This link joins a robot's shoulder to its elbow, 600 mm apart. Datum: shoulder axis; x along the link, z sideways from the robot's centre plane.

- Shoulder reducer: output face at z 83, pilot 135, six M14 at x 0 and ±30, y ±42, an 8 mm dowel at x 48, y 27.
- Elbow reducer: output face at z 92, pilot 105, six M10 in two rows 54 apart, pitch 23, the rows at 60° to x, an 8 mm dowel at x 572.7, y 30.8.
- Linkage axle: outer side of the elbow, seat at z 118, pilot 26, four M6 on 88.
- Two 20 mm stop pins face inward: 55 deep at radius 157 from the shoulder, 10° from x, and 36 deep at radius 98 from the elbow, 144° from x. Their necks need wells 34 wide and 18 deep to bend in.
- Forward stop: a 32 mm buffer on the turret, which carries the shoulder, at radius 114, 16° behind upright, and z 44 to 60. A lug on the link meets it at 72° forward of upright.
- Cables, on the inner side: clips on M6 at x 275 and 360, y 12, and an M6 earth screw at x 338, y 64, all seated at z 70.
- Zeros, on the inner side: an 8 mm pin at radius 120 from the shoulder, 31° from x, and a 6 mm key in a notch through the elbow hub's rim, 90° from x.

The shoulder gives 1,029 N m at peak. The forearm hangs about 110 mm to one side and twists the link with 30 N m. Both reducers hold grease. The link's weight loads the shoulder, so keep it light. 300 a year.

Bending and twist together ask for a closed section, and low weight for aluminium. The link is one A356 sand casting, treated to T6, with a core that leaves a box with walls of 7.5 to 9 mm between the hubs. The plugs' seats thin the inner wall at their edges. The one nearest the shoulder, at z 72, leaves under 4 mm, too little for a core that may shift by 1 or 2 mm. That seat must move out to z 68, which adds 4 mm. Three core holes open on the inner side and take plastic plugs. At 300 a year a wooden pattern pays and a steel die doesn't.

The hubs are 196 and 152 mm across, enough to surround the reducers' pilots. Pockets from outside sink the screws and leave 16 mm of floor at the shoulder. There, six M14 at 60 kN each hold 6 × 60 × 0.15 × 48 = 2,600 N m by friction, 2.5 times the peak.

The elbow's M10 heads are sunk 12.5 mm, so the linkage axle seats flat above them. Reducer seats and dowel holes are cut in one set-up, which keeps the two axes parallel. Cross holes to the hubs' rims let old grease out.

CAD program (CadQuery, mm):

```python
"""Lower arm."""

import cadquery as cq
from math import acos, asin, atan2, cos, degrees, hypot, radians, sin

PX = (1, 0, 0)
NX = (-1, 0, 0)
PY = (0, 1, 0)
PZ = (0, 0, 1)
NZ = (0, 0, -1)
PITCH = {3: 0.5, 4: 0.7, 5: 0.8, 6: 1, 8: 1.25, 10: 1.5, 12: 1.75, 14: 2, 16: 2}
TAP_DRILL = {3: 2.5, 4: 3.3, 5: 4.2, 6: 5, 8: 6.8, 10: 8.5, 12: 10.2, 14: 12, 16: 14}
CLEAR = {3: 3.4, 4: 4.5, 5: 5.5, 6: 6.6, 8: 9, 10: 11, 12: 13.5, 14: 15.5, 16: 18}
LEAD_IN = 0.5
CAST_RIM_R = 1
STOCK = 2.5
DRAFT = 1.5
HOLD_DOWN_D, HOLD_DOWN_SINK = 15.5, 5  # tooling holes, for work that is too wide for a vise


def polar(r, angle, centre=(0, 0)):
    return centre[0] + r * cos(radians(angle)), centre[1] + r * sin(radians(angle))


def ring(d, count, start=0, centre=(0, 0)):
    return [polar(d / 2, start + 360 * k / count, centre) for k in range(count)]


def on_z(z, points):
    return [(x, y, z) for x, y in points]


def facing(point, out):
    return cq.Location(cq.Plane(point, normal=out))


ARM_L = 600
J2_FORWARD = 70
# The reducers' output diameters, and the depths of their seats behind the output face
SHOULDER_RV_OUTPUT, SHOULDER_RV_SEAT = 135, 55
ELBOW_RV_OUTPUT, ELBOW_RV_SEAT = 105, 45
SHOULDER_BOLTS = [(x, y) for y in (-42, 42) for x in (-30, 0, 30)]
ELBOW_CLOCK = 60
ELBOW_BOLTS = [polar(y, ELBOW_CLOCK + 90, polar(x, ELBOW_CLOCK)) for y in (-27, 27) for x in (-23, 0, 23)]
HUB_DOWEL = (8, 16)
SHOULDER_DOWEL_AT = (48, 27)
ELBOW_DOWEL_AT = polar(39, ELBOW_CLOCK + 90, polar(13, ELBOW_CLOCK))
PLUG_D = 26
PLUG_SEAT = 44
CLIP_SEAT = 26
OVERRUN = 2
BUFFER_D = 32
STOP_WELL = (34, 18)  # room for a neck to bend
SHOULDER_PIN, ELBOW_PIN = (20, 55), (20, 36)  # diameter of the spigot and its length in the hole
FORWARD_STOP, BACK_STOP, ELBOW_STOP = (114, 106), (157, 10), (98, 36)  # radius and angle of the pins: on the turret, and on the lower arm from its axis
ZERO_PIN, ZERO_NOTCH = 8, (6, 5, 14)  # the notch's width, depth and length
SHOULDER_ZERO = (120, 121)


def beside(radius):
    """The angle from a buffer's middle to the radial face that meets it."""
    return degrees(asin(BUFFER_D / 2 / radius))


SHOULDER_SEAT = 28
ARM_HUB_R, ARM_TIP_R, ARM_WAIST_R, ARM_PARTING, ARM_EDGE_R, ARM_WALL = 98, 76, 580, 97, 9, 8
ARM_CROWN = ((-105, 107), (290, 163), (685, 118))  # the outer face, an arc along the arm
ARM_FACE, ARM_ARCH, ARM_TIP_FACE = 62, (330, 92), 80  # the inner face at the shoulder, the waist and the elbow
SHOULDER_FLOOR, CAST_FLOOR, SHOULDER_SPOT, SHOULDER_POCKET = 99, 100.5, 150, (83, (104, 16), 34)  # radius, centre and radius of its tip
ELBOW_FLOOR, ELBOW_POCKET, ELBOW_SCOOP, SCOOP_FLOOR = 118, (60, (556, 6), 42), ((530, 8), 36, (506, 14), 25), 138
OVAL_PADS, OVAL = [(182, 26, 164), (445, 21, 164)], (66, 30)
ARM_HOLLOW, ARM_CORE_HOLES = (177, 465), [(200, 26), (315, 30), (430, 24)]
ARM_CORE_R = ARM_WALL / 2  # keeps the box's corners thin enough for its walls to feed them
SHOULDER_OUT, ELBOW_SEAT = SHOULDER_SEAT + SHOULDER_RV_SEAT, 47
ELBOW_OUT = ELBOW_SEAT + ELBOW_RV_SEAT
AXLE_FLANGE = 104
AXLE_PILOT = 26
AXLE_BOLTS = ring(88, 4, ELBOW_CLOCK)
ARM_TOOLING = ring(52, 2, ELBOW_CLOCK, (ARM_L, 0))
ARM_CLIP_Z = 70
ARM_CLIPS = on_z(ARM_CLIP_Z, [(275, 12), (360, 12)])
ARM_EARTH = [(338, 64, ARM_CLIP_Z)]
ARM_BOSSES = ARM_CLIPS + ARM_EARTH
ARM_LUG, ARM_LUG_FACE = (98, 126, 36, 46), FORWARD_STOP[1] + beside(FORWARD_STOP[0]) - 90 + J2_FORWARD + OVERRUN  # radii, thickness, tip
ARM_LUG_PLANE = cq.Plane((0, 0, 0), (*polar(1, ARM_LUG_FACE), 0), PZ)
ARM_WELLS = [(*polar(*BACK_STOP), ARM_FACE), (*polar(ELBOW_STOP[0], 180 - ELBOW_STOP[1], (ARM_L, 0)), ARM_TIP_FACE)]
SHOULDER_OUTLET = (-45, 0, SHOULDER_OUT)  # at the elbow a tooling hole serves
ARM_DRAINS = [((-ARM_HUB_R, 0, SHOULDER_OUT + 8), NX, ARM_HUB_R + SHOULDER_OUTLET[0]),
              ((ARM_TOOLING[0][0], ARM_TIP_R, ELBOW_OUT + 7), PY, ARM_TIP_R - ARM_TOOLING[0][1])]
ARM_DOWELS = [(*SHOULDER_DOWEL_AT, SHOULDER_OUT), (ARM_L + ELBOW_DOWEL_AT[0], ELBOW_DOWEL_AT[1], ELBOW_OUT)]
ARM_NOTCH = cq.Plane((ARM_L, ARM_TIP_R - 6, ARM_TIP_FACE), PY, NZ)  # from its round end out through the rim
ARM_PLUG_Z = (72, 90, 85)


def turned(*points):
    """A round piece from its half section (radius, z)."""
    return cq.Workplane("XZ").polyline(points).close().revolve(360, (0, 0, 0), (0, 1, 0)).val()


def drill_size(d, kind):
    return {"tap": TAP_DRILL.get(d), "ream": round(d) - (0.2 if d <= 13 else 0.5), "drill": d}[kind]


def drilled_depth(d, depth, kind, through):
    """How deep the drill's full diameter goes: blind threads and reamed holes need room under the tool."""
    if through or kind == "drill":
        return depth
    return depth + (3 * PITCH[d] if kind == "tap" else 2)


def drill(body, at, out, d, depth, kind="drill", through=False, sink=()):
    """Cuts a pattern of like holes. kind: drill, ream or tap; sink: a counterbore (d, depth)."""
    r, deep, pilot = d / 2, drilled_depth(d, depth, kind, through), drill_size(d, kind) / 2
    points = [(0, 0)]
    if sink:
        points += [(sink[0] / 2, 0), (sink[0] / 2, -sink[1]), (r, -sink[1])]
    else:
        points += [(r, 0)]
    points += [(r, -depth)]
    if deep > depth:
        points += [(pilot, -depth), (pilot, -deep)]
    cutter = turned(*points, (0, -deep - (0 if through else 0.6 * pilot)))
    for point in at:
        body = body.cut(cutter.moved(facing(point, out)))
    return body


def bore(body, at, out, steps, fit=0):
    """Cuts a stepped bore. Each step is (diameter, depth from the face); the one that is a fit has a lead-in."""
    points, top = [(0, 0)], 0
    for d, depth in steps:
        points += [(d / 2 + LEAD_IN, -top), (d / 2, -top - LEAD_IN)] if d == fit else [(d / 2, -top)]
        points += [(d / 2, -depth)]
        top = depth
    return body.cut(turned(*points, (0, -top)).moved(facing(at, out)))


def spot_face(body, at, out, d, height=10):
    return body.cut(cq.Workplane(cq.Plane(at, normal=out)).circle(d / 2).extrude(height))


def block(x0, x1, y0, y1, z0, z1):
    return cq.Workplane("XY").box(x1 - x0, y1 - y0, z1 - z0, centered=False).translate((x0, y0, z0))


def pear(z, a, ra, b, rb, waist=None):
    """Two circles and their tangents; with a waist, the right-hand tangent is a hollow arc of that radius."""
    span, heading = hypot(b[0] - a[0], b[1] - a[1]), degrees(atan2(b[1] - a[1], b[0] - a[0]))
    side = degrees(acos((ra - rb) / span))
    leave, arrive = -side, -side
    if waist:
        leave = -degrees(acos((span**2 + (ra + waist) ** 2 - (rb + waist) ** 2) / (2 * span * (ra + waist))))
        arrive = degrees(acos((span**2 + (rb + waist) ** 2 - (ra + waist) ** 2) / (2 * span * (rb + waist)))) - 180
    p, q = polar(ra, heading + leave, a), polar(rb, heading + arrive, b)
    r, s = polar(rb, heading + side, b), polar(ra, heading + side, a)
    outline = cq.Workplane("XY", origin=(0, 0, z)).moveTo(*p)
    if waist:
        centre = polar(ra + waist, heading + leave, a)
        outline = outline.threePointArc(polar(waist, heading + 180 + (leave + arrive) / 2, centre), q)
    else:
        outline = outline.lineTo(*q)
    return (
        outline.threePointArc(polar(rb, heading, b), r)
        .lineTo(*s)
        .threePointArc(polar(ra, heading + 180, a), p)
        .close()
    )


def rounded_box(level, u0, u1, v0, v1, radius):
    return (
        cq.Sketch()
        .push([((u0 + u1) / 2, (v0 + v1) / 2)])
        .rect(u1 - u0, v1 - v0)
        .reset()
        .vertices()
        .fillet(radius)
        .reset()
        .moved(cq.Location((0, 0, level)))
    )


def arm_back(x):
    """The lower arm's straight back, x from the shoulder."""
    return ARM_HUB_R + (ARM_TIP_R - ARM_HUB_R) * x / ARM_L


def height_at(curve, x):
    """The y of a curve that runs towards +x."""
    low, high = 0.0, 1.0
    for _ in range(40):
        middle = (low + high) / 2
        if curve.positionAt(middle).x < x:
            low = middle
        else:
            high = middle
    return curve.positionAt(low).y


def arm_arch(plane="XY"):
    return cq.Workplane(plane).spline([(100, ARM_FACE - STOCK), ARM_ARCH, (520, ARM_TIP_FACE - STOCK)], tangents=[PX, PX])


def arm_crown(plane="XY"):
    return cq.Workplane(plane).moveTo(*ARM_CROWN[0]).threePointArc(ARM_CROWN[1], ARM_CROWN[2])


def arm_outline(z=0):
    return pear(z, (0, 0), ARM_HUB_R, (ARM_L, 0), ARM_TIP_R, ARM_WAIST_R)


def arm_room():
    crown, arch, waist = arm_crown().val(), arm_arch().val(), arm_outline().edges("<Y").val()
    stations = [ARM_HOLLOW[0] + (ARM_HOLLOW[1] - ARM_HOLLOW[0]) * k / 5 for k in range(6)]
    sections = []
    for x in stations:
        y0, y1 = height_at(waist, x) + ARM_WALL + 1, arm_back(x) - ARM_WALL - 1
        z0, z1 = height_at(arch, x) + ARM_WALL, height_at(crown, x) - ARM_WALL
        section = cq.Workplane("YZ", origin=(x, (y0 + y1) / 2, (z0 + z1) / 2)).rect(y1 - y0, z1 - z0).val()
        sections.append(section.fillet2D(ARM_CORE_R, section.Vertices()))
    return cq.Workplane(obj=cq.Solid.makeLoft(sections))


def arm_casting():
    """As cast, without its core."""
    left, right = ARM_CROWN[0][0], ARM_CROWN[2][0]
    below = (
        arm_arch("XZ")
        .lineTo(right, ARM_TIP_FACE - STOCK)
        .lineTo(right, 0)
        .lineTo(left, 0)
        .lineTo(left, ARM_FACE - STOCK)
        .close()
        .extrude(120, both=True)
    )
    inner_half = (
        arm_outline(ARM_PARTING)
        .extrude(ARM_FACE - STOCK - 1 - ARM_PARTING, taper=DRAFT)
        .cut(below)
        .faces()
        .filter(lambda f: f.normalAt().z < -0.5)
        .edges("not |Y")
        .fillet(4)
    )

    above = arm_crown("XZ").lineTo(right, 200).lineTo(left, 200).close().extrude(120, both=True)
    body = arm_outline(ARM_PARTING).extrude(75, taper=DRAFT).cut(above).faces(">Z").edges().fillet(ARM_EDGE_R)

    # Pear-shaped pockets over both hubs
    body = body.cut(pear(CAST_FLOOR, (0, 0), *SHOULDER_POCKET).extrude(70, taper=-4).faces("<Z").edges().fillet(4))
    body = body.cut(pear(ELBOW_FLOOR + STOCK, (ARM_L, 0), *ELBOW_POCKET).extrude(50, taper=-4))
    rims = [e for face in body.faces().vals() for wire in face.innerWires() for e in wire.Edges()]
    body = body.newObject(rims).fillet(CAST_RIM_R)
    body = body.cut(pear(SCOOP_FLOOR, *ELBOW_SCOOP).extrude(30, taper=-8))

    for x, y, top in OVAL_PADS:
        body = body.union(
            cq.Workplane("XY", origin=(x, y, top - 11)).slot2D(OVAL[0] + 2, OVAL[1] + 2, 90).extrude(11 + STOCK, taper=12)
        )
    body = body.union(inner_half)
    for x, y, seat in ARM_BOSSES:
        body = body.union(
            cq.Workplane("XY", origin=(x, y, ARM_PARTING - 1)).circle(12).extrude(seat - STOCK - ARM_PARTING + 1, taper=4)
        )
    for (x, y), seat in zip(ARM_CORE_HOLES, ARM_PLUG_Z):
        body = body.union(
            cq.Workplane("XY", origin=(x, y, ARM_PARTING - 1)).circle(21).extrude(seat - STOCK - ARM_PARTING + 1, taper=5)
        )

    # The forward stop's lug, and its buttress on the hub
    inner, outer, thickness, tip = ARM_LUG
    for rows in (((tip - 2, inner - 2, outer + 2, 2), (ARM_FACE - 1, inner - 2.5, outer + 2.5, 2.5)),
                 ((ARM_FACE - 2, 84, outer + 3, 3), (ARM_FACE + 5, 83, outer + 3.2, 3.2), (ARM_PARTING - 1, 83, ARM_HUB_R + 4, 4))):
        sections = [rounded_box(z, u0, u1, -grow, thickness + grow, 5) for z, u0, u1, grow in rows]
        body = body.union(cq.Workplane(ARM_LUG_PLANE).placeSketch(*sections).loft(ruled=True))
    return body


arm = arm_casting().cut(arm_room())

# Faces
arm = arm.cut(block(-110, 170, -110, 140, 0, ARM_FACE))
arm = arm.union(
    cq.Workplane(ARM_LUG_PLANE)
    .placeSketch(rounded_box(ARM_LUG[3], *ARM_LUG[:2], 0, ARM_LUG[2], 4))
    .extrude(ARM_FACE - ARM_LUG[3])
)
arm = spot_face(arm, (0, 0, SHOULDER_FLOOR), PZ, SHOULDER_SPOT)
arm = arm.cut(block(440, 690, -90, 90, 0, ARM_TIP_FACE))
for x, y, top in OVAL_PADS:
    arm = arm.cut(block(x - 20, x + 20, y - 40, y + 40, top, top + 5))
for at in ARM_BOSSES:
    arm = spot_face(arm, at, NZ, CLIP_SEAT)
for (x, y), z in zip(ARM_CORE_HOLES, ARM_PLUG_Z):
    arm = spot_face(arm, (x, y, z), NZ, PLUG_SEAT)

# Bores
arm = bore(arm, (0, 0, ARM_FACE), NZ, ((164, 16), (SHOULDER_RV_OUTPUT, SHOULDER_OUT - ARM_FACE)), SHOULDER_RV_OUTPUT)
arm = bore(arm, (ARM_L, 0, ARM_TIP_FACE), NZ, ((127, 7), (ELBOW_RV_OUTPUT, ELBOW_OUT - ARM_TIP_FACE)), ELBOW_RV_OUTPUT)
arm = bore(arm, (ARM_L, 0, ELBOW_FLOOR + STOCK), PZ, ((AXLE_FLANGE + 4, STOCK), (AXLE_PILOT, STOCK + 5)), AXLE_PILOT)
for (x, y), z in zip(ARM_CORE_HOLES, ARM_PLUG_Z):
    arm = bore(arm, (x, y, z), NZ, ((PLUG_D, 18),))
for at in ARM_WELLS:
    arm = bore(arm, at, NZ, (STOP_WELL,))

# Holes
arm = drill(arm, on_z(SHOULDER_FLOOR, SHOULDER_BOLTS), PZ, CLEAR[14], SHOULDER_FLOOR - SHOULDER_OUT, through=True)
arm = drill(arm, [(ARM_L + x, y, ELBOW_FLOOR) for x, y in ELBOW_BOLTS], PZ, CLEAR[10], ELBOW_FLOOR - ELBOW_OUT, through=True, sink=(21, 12.5))
arm = drill(arm, [(ARM_L + x, y, ELBOW_FLOOR) for x, y in AXLE_BOLTS], PZ, 6, 15, "tap")
arm = drill(arm, ARM_CLIPS, NZ, 6, 12, "tap")
for x, y, top in OVAL_PADS:
    arm = drill(arm, [(x, y - 15, top), (x, y + 15, top)], PZ, 6, 17, "tap", True)
arm = drill(arm, on_z(ELBOW_FLOOR, ARM_TOOLING), PZ, CLEAR[6], ELBOW_FLOOR - ELBOW_OUT, through=True)
arm = drill(arm, on_z(ELBOW_FLOOR, ARM_TOOLING), PZ, HOLD_DOWN_D, HOLD_DOWN_SINK)
arm = drill(arm, on_z(ELBOW_OUT, ARM_TOOLING), NZ, HOLD_DOWN_D, HOLD_DOWN_SINK)
arm = drill(arm, on_z(ELBOW_FLOOR, ARM_TOOLING), PZ, 8, ELBOW_FLOOR - ELBOW_OUT, "tap", True)  # plugged, as they open on the grease
arm = drill(arm, ARM_EARTH, NZ, 6, 18, "tap")
for (spigot, seat), (x, y, z) in zip((SHOULDER_PIN, ELBOW_PIN), ARM_WELLS):
    arm = drill(arm, [(x, y, z + STOP_WELL[1])], NZ, spigot, seat + 0.5, "ream")
arm = drill(arm, ARM_DOWELS, NZ, HUB_DOWEL[0], HUB_DOWEL[1] / 2 + 1, "ream")
arm = drill(arm, on_z(ARM_FACE, [polar(SHOULDER_ZERO[0], SHOULDER_ZERO[1] - 90)]), NZ, ZERO_PIN, 12, "ream")
arm = drill(arm, [SHOULDER_OUTLET], NZ, 10, 8)
for at, out, depth in ARM_DRAINS:
    arm = drill(arm, [at], out, 8, 11, "tap")
    arm = drill(arm, [at], out, TAP_DRILL[8], depth)

# Zero notch
width, depth, length = ZERO_NOTCH
arm = arm.cut(cq.Workplane(ARM_NOTCH).center(length / 2, 0).slot2D(length + width, width).extrude(-depth))

result = arm
```
